- A removable cap over the plugs, hose joints and wiring at a robot's elbow; dealers open it to change a harness.
- Needed: 400 a year.
- Datum: elbow axis, on the casting's flat face, whose round end has a radius of 64.6 mm there.
- M3 threads on a 57 mm radius at 30, 120, 210 and 300°.
- The wiring moves as the elbow turns. It stands up to 46 mm above the face, and a clip reaches 58 mm from the axis at 255°.
- A neighbouring cover, up to 11 mm high, surrounds part of the cap at a radius of 65.2 mm.
- A bought plug for an 8 mm hole sits in the top at (28, 27).
- Indoors, dry; knocks from hands and tools.

Moving wires 46 mm high ask for a deep cup. I make it 58 mm high with a 2.5 mm roof, so 9.5 mm stays free above them. At the face its radius is 64.6 mm, flush with the casting and 0.6 mm clear of the neighbouring cover.

ABS moulding suits a plain round cup with inside bosses. Such a deep wall needs draft, but every degree takes room from the wiring, so I give it 1°. The top edge is rounded to 5 mm against knocks.

The four screws sit at the bottom of deep wells, on 3 mm seats. Short M3 screws then do, where screws from the top would have to be over 60 mm long. The wells widen upwards, which frees the mould's pins and guides the driver. Their bosses join the wall and leave the clip's place at 255° open. A low bead rings the plug's hole.

The part in build123d (millimetres):

```python
"""Elbow cap."""

import math
from build123d import *

DRAFT = 1.5
COVER_WALL, COVER_SEAT, WELL_R, BOSS_R = 2.5, 3, 3.3, 5.2
CLEAR = {2.5: 2.9, 3: 3.4, 4: 4.5, 5: 5.5, 6: 6.6, 8: 9}


def polar(r, angle, about=(0, 0)):
    return (about[0] + r * math.cos(math.radians(angle)), about[1] + r * math.sin(math.radians(angle)))


def ring(count, d, first=0.0, about=(0, 0)):
    """Points of a bolt circle."""
    return [polar(d / 2, first + 360 * k / count, about) for k in range(count)]


def up(z):
    return Pos(0, 0, z)


CAP_R, CAP_HEIGHT, CAP_SCREWS, CAP_PLUG, PLUG_D, CAP_BEAD_R = 64.6, 58, ring(4, 114, 30), (28, 27), 8, 11


def normals(circles):
    """The outward direction of each tangent of an outline, in radians."""
    return [math.atan2(b[1] - a[1], b[0] - a[0]) - math.acos((a[2] - b[2]) / math.dist(a[:2], b[:2])) for a, b in zip(circles, circles[1:] + circles[:1])]


def arcs(circles):
    """Start, middle and end of each arc of an outline."""
    out, found = normals(circles), []
    for k, (x, y, r) in enumerate(circles):
        sweep = (out[k] - out[k - 1]) % math.tau - (math.tau if r < 0 else 0)
        found.append([polar(r, math.degrees(out[k - 1] + part * sweep), (x, y)) for part in (0, 0.5, 1)])
    return found


def inset(circles, by, least=0.5):
    """The outline moved inward; corners keep a least radius."""
    if len(circles) == 1:
        return [(*circles[0][:2], circles[0][2] - by)]
    out, moved = normals(circles), []
    for k, (x, y, r) in enumerate(circles):
        half = (out[k] - out[k - 1]) % math.tau / 2
        short = max(least - (r - by), 0) if r > 0 else 0
        moved.append((*polar(-short / math.cos(half), math.degrees(out[k - 1] + half), (x, y)), r - by + short))
    return moved


def outline(circles):
    with BuildSketch() as sketch:
        if len(circles) == 1:
            with Locations(circles[0][:2]):
                Circle(circles[0][2])
        else:
            bends = arcs(circles)
            with BuildLine():
                for before, bend in zip(bends[-1:] + bends, bends):
                    Line(before[2], bend[0])
                    ThreePointArc(*bend)
            make_face()
    return sketch.sketch


def bar(a, b, r):
    return [(*a[:2], r), (*b[:2], r)]


def to_wall(rim, point, r):
    """A lug from a screw to the nearest wall."""
    near = outline(rim).wire().closest_points(Vertex(*point, 0))[0]
    return bar(point, (near.X, near.Y), r)


def drafted(circles, z0, z1, parting=0.0, edges=(0, 0), draft=DRAFT):
    """A prism that is widest at its parting, with its lower and upper edges rounded."""
    levels = [z0, parting, z1] if z0 < parting < z1 else [z0, z1]
    with BuildPart() as part:
        loft([up(z) * outline(inset(circles, abs(z - parting) * math.tan(math.radians(draft)))) for z in levels], ruled=True)
        for end, r in zip((0, -1), edges):
            if r:
                fillet(part.faces().sort_by(Axis.Z)[end].edges(), r)
    return part.part


def spun(profile):
    """A solid of revolution about z from corners (r, z), or (r, z, radius) where they are rounded."""
    with BuildPart() as part:
        with BuildSketch(Plane.XZ) as section:
            with BuildLine():
                Polyline(*[p[:2] for p in profile], close=True)
            make_face()
            for r, z, radius in (p for p in profile if len(p) == 3):
                fillet(section.vertices().sort_by_distance((r, z, 0))[0], radius)
        revolve(axis=Axis.Z)
    return part.part


def rod(d, z0, z1, at=(0, 0)):
    return Solid.make_cylinder(d / 2, z1 - z0, Plane((*at[:2], z0)))


def cut(*shapes):
    add(list(shapes), mode=Mode.SUBTRACT)


def hollow_with_wells(inside, screws, height, rim=None):
    """Hollows a cover and sinks a well for each screw; with a rim, the bosses join the wall."""
    bosses = [to_wall(rim, p, BOSS_R) if rim else [(*p, BOSS_R)] for p in screws]
    lean = height * math.tan(math.radians(1))
    cut(inside.cut(*[drafted(inset(b, -lean), -1, height, height, draft=1) for b in bosses]))
    cut(*[Pos(*p) * spun([(0, 0), (CLEAR[3] / 2, 0), (CLEAR[3] / 2, COVER_SEAT), (WELL_R, COVER_SEAT), (WELL_R + lean, height + 1), (0, height + 1)]) for p in screws])


def cup_cover(rim, height, edge, screws, draft, holes=()):
    with BuildPart() as part:
        add(drafted(rim, 0, height, edges=(0, edge), draft=draft))
        hollow_with_wells(drafted(inset(rim, COVER_WALL), 0, height - COVER_WALL, edges=(0, edge - COVER_WALL), draft=draft), screws, height, rim)
        for at in holes:
            cut(rod(PLUG_D, 0, height, at))
    return part.part


with BuildPart() as part:
    add(cup_cover([(0, 0, CAP_R)], CAP_HEIGHT, 5, CAP_SCREWS, 1, [CAP_PLUG]))
    add(Pos(*CAP_PLUG, CAP_HEIGHT) * spun([(CAP_BEAD_R - 1, 0), (CAP_BEAD_R + 1, 0), (CAP_BEAD_R + 0.4, 0.8), (CAP_BEAD_R - 0.4, 0.8)]))  # bead round the plug

result = part.part
```
